Design the exhaust pipe that joins a flexible bellows to the silencer of a canopied generator set. 1,500 are needed a year.

Distances run along the pipe's level, straight axis, from the outlet face of the bellows.

- At 0: the outer face of the bellows' stainless weld ring, 66 mm outside, 46.8 mm bore, 2 mm thick. The joint is permanent and gas-tight.
- At 94 mm: a sheet wall with an 88 mm hole. Heat wrap 8.6 mm thick covers the pipe as far as 114 mm.
- At 176 mm: the mouth of the silencer's inlet tube, 54 mm outside and 51 mm bore, 110 mm long. The silencer is pushed on from the far end and must come off again.
- A bought stepped clamp seals that joint. It grips a 50.8 mm diameter from 141 to 172 mm, and the inlet tube over its first 35 mm.
- Gas comes from a 2.5 L four-stroke engine at 1,500 rpm. The pipe reaches about 400 °C.
- The bellows takes up engine movement and heat growth.
- Outdoor air, with condensate after each stop.

Both ends lie on one straight axis, so a sawn length of standard tube does the job, with no bend or swaged end.

The clamp sets the outside at 50.8 mm. That also slides into the 51 mm inlet tube with 0.1 mm all round. Standard tube may be about 0.2 mm over size, which would close that gap, so it is ordered with 50.8 mm as its upper limit. A 2 mm wall gives a 46.8 mm bore, flush with the weld ring's, and matches the ring's thickness, so the two heat alike when the pipe's end is welded to the ring's face.

The bore is large enough. The engine draws 2.5 L x 750 a minute = 31 L/s; from 20 to 400 °C that swells 2.3 times, to about 72 L/s, and over 17.2 cm² it flows at about 42 m/s.

The length is 216 mm: 176 to the inlet's mouth and 40 inside it. The clamp squeezes the first 35 mm of the inlet tube, so the pipe backs that tube under the whole band.

S235 is cheap, welds well and bears 400 °C at this low load. Silicone paint for 600 °C slows rust outside.

CAD program (FreeCAD, mm):

```python
"""Link pipe, along x. It starts at x = 1434, which is the brief's 0."""

import FreeCAD as App
import Part
from FreeCAD import Vector

PIPE_D = 50.8
PIPE_WALL = 2
BELLOWS_RING = 2
STUB_LAP = 40
LONG_BELLOWS_X = 1262
LONG_BELLOWS = 170
STUB_X = 1610
LINK_PIPE_X = (LONG_BELLOWS_X + LONG_BELLOWS + BELLOWS_RING, STUB_X + STUB_LAP)

start = Vector(LINK_PIPE_X[0], 0, 0)
length = LINK_PIPE_X[1] - LINK_PIPE_X[0]
axis = Vector(1, 0, 0)

outer = Part.makeCylinder(PIPE_D / 2, length, start, axis)
bore = Part.makeCylinder(PIPE_D / 2 - PIPE_WALL, length, start, axis)
link = outer.cut(bore)

result = link
Part.show(result)
```
